- Guides the steel lock pin of a switch handle; the handle is glass-filled nylon. Heights count from the handle's underside.
- The pin is 6 mm across and slides 5 mm. Its head, 9 mm across, is above, and pin and spring go in from below before this part.
- The spring, 8.2 mm across, stands on this part at a height of 12 mm and pushes down with 6 N or more.
- Someone forcing the locked handle puts 1,200 N sideways on the pin, about 3 mm below the underside.
- The nylon round it is 19 mm wide in the direction of that load and 15 mm the other way.
- It must stay in place for the life of the switch, without loose fasteners.
- 30,000 a year, dry indoor air.

The side load decides this part. If the 6 mm pin bore directly on nylon over 12 mm, the edge pressure would be 1,200 / (6 × 12) × (1 + 6 × 9/12) = 92 MPa. A bush about 10.5 mm across lowers it to 52 MPa and still leaves at least 2.2 mm of nylon round it, and about 4 mm where the load pushes.

That diameter also suits assembly: the 9 mm pin head and the spring pass through the hole first, and the bush closes it. Its upper face, 12 mm up, is the spring's seat.

The bore is 6.2 mm, so the pin slides freely. Brass C260 runs well against steel and can be cold headed: a cup is extruded, then its floor is pierced.

The bush is pressed in with 0.08 mm of interference. The lowest 3 mm are straight and take a rolled knurl, which holds against the spring. Above that it tapers by 0.5° per side, to match a moulded hole.

CAD program (CadQuery, mm):

```python
"""Lock bush. Its knurl is not drawn"""

import cadquery as cq

FINE_DRAFT = 0.5
TIGHT = 0.08
BUSH_D, BUSH_H, LOCK_BORE, KNURL_L = 10.5, 12, 6.2, 3


def bush_body(d):
    """The bush's outside: a straight band for the knurl, then a taper to match the moulded hole"""
    return (
        cq.Workplane("XY")
        .circle(d / 2)
        .extrude(KNURL_L)
        .faces(">Z")
        .workplane()
        .circle(d / 2)
        .extrude(BUSH_H - KNURL_L, taper=FINE_DRAFT)
    )


bush = bush_body(BUSH_D + TIGHT).faces(">Z").workplane().hole(LOCK_BORE)

result = bush
```
